Please design the housing that carries a drive wheel's shaft. Datum is the outer face of an 8 mm mounting plate; distances run outward.

The plate has a 50 H7 bore, of which the outer 4 mm are free for centring. It has four M8 threads on a 76 mm circle. Four M5 screws on a 70 mm circle, turned by 45°, come from your side and hold a gearbox behind the plate. The shaft runs in two sealed 6005 bearings (25 × 47 × 12 mm), which start at 5 and 39 mm. A 31 mm shaft collar lies inside the first. The wheel's hub begins at 59 mm and its middle is at 81.5 mm.

The wheel carries 850 N; double that for sills. It runs near wet floors. 300 a year.

Both bearings must run on one axis, so the housing is turned from 6061-T6 bar with the two seats bored in one chucking. The bolt holes are drilled afterwards in a jig.

A 4 mm spigot centres it in the plate. The flange, 96 mm across and 10 mm thick, takes 9 mm holes for the M8 screws and 5.5 mm holes for the gearbox's. The barrel is 57 mm across, which leaves 5 mm round the bearings, and ends at 57 mm, 2 mm short of the hub.

The inner bearing stops on a shoulder with a 43 mm bore, which clears the shaft's collar. The outer one stops on a circlip at 51 mm. The bearings bring their own seals, so there is no seal seat.

With 1,700 N at 81.5 mm the root of the barrel, at 10 mm, sees 122 N m, or 12 MPa.

CAD program (FreeCAD, mm):

```python
"""Bearing housing. z runs outward from the mounting plate's inner face, 8 mm behind the datum. The inner bearing stops on the shoulder, the outer one on the circlip; both have rubber seals (2RS)."""

import math
import FreeCAD as App
import Part
from FreeCAD import Vector

PLATE = 8  # thickness of the mounting plate
CLEAR = {3: 3.4, 4: 4.5, 5: 5.5, 6: 6.6, 8: 9}  # clearance holes
PILOT_D, PILOT_L, GEARBOX_PCD, HOUSING_PCD = 50, 4, 70, 76  # spigot's diameter and length; circles of the gearbox's and the housing's screws
HOUSING_FLANGE, HOUSING_FLANGE_T, HOUSING_D, HOUSING_END, HOUSING_BORE = 96, 10, 57, 65, 43
BEARING_D = 47
BEARING_W = 12
BEARING_AT = (13, 47)
CLIP_GROOVE = 49.5
CLIP_SLOT = 1.85
SHAFT_PLAY = 0.02


def ring(diameter, count, start=0):
    angles = [math.radians(start + 360 * k / count) for k in range(count)]
    return [(diameter / 2 * math.cos(a), diameter / 2 * math.sin(a)) for a in angles]


def rod(diameter, start, end):
    """A round boss or bore along z."""
    return Part.makeCylinder(diameter / 2, abs(end - start), Vector(0, 0, min(start, end)))


def turned(*profile):
    """Revolves a profile of (diameter, z) about z."""
    points = [Vector(d / 2, 0, z) for d, z in profile]
    half = Part.Face(Part.makePolygon(points + points[:1]))
    return half.revolve(Vector(0, 0, 0), Vector(0, 0, 1), 360)


def pierce(shape, z, diameter, spots, depth):
    """Holes from the plane at z, along its normal."""
    return shape.cut([Part.makeCylinder(diameter / 2, depth, Vector(x, y, z)) for x, y in spots])


CLIP_AT = BEARING_AT[1] + BEARING_W

start, pilot, flange_end = PLATE - PILOT_L, PILOT_D - SHAFT_PLAY, PLATE + HOUSING_FLANGE_T
housing = turned((HOUSING_BORE, start), (pilot - 1, start), (pilot, start + 0.5), (pilot, PLATE), (HOUSING_FLANGE - 1, PLATE), (HOUSING_FLANGE, PLATE + 0.5), (HOUSING_FLANGE, flange_end),
                 (HOUSING_D, flange_end), (HOUSING_D, HOUSING_END - 0.5), (HOUSING_D - 1, HOUSING_END), (BEARING_D + 2, HOUSING_END), (BEARING_D, HOUSING_END - 1),
                 (BEARING_D, BEARING_AT[0]), (HOUSING_BORE, BEARING_AT[0]))
housing = housing.cut(rod(CLIP_GROOVE, CLIP_AT, CLIP_AT + CLIP_SLOT))
housing = pierce(housing, PLATE, CLEAR[5], ring(GEARBOX_PCD, 4, 45), HOUSING_FLANGE_T)
housing = pierce(housing, PLATE, CLEAR[8], ring(HOUSING_PCD, 4), HOUSING_FLANGE_T)

result = housing
Part.show(result)
```
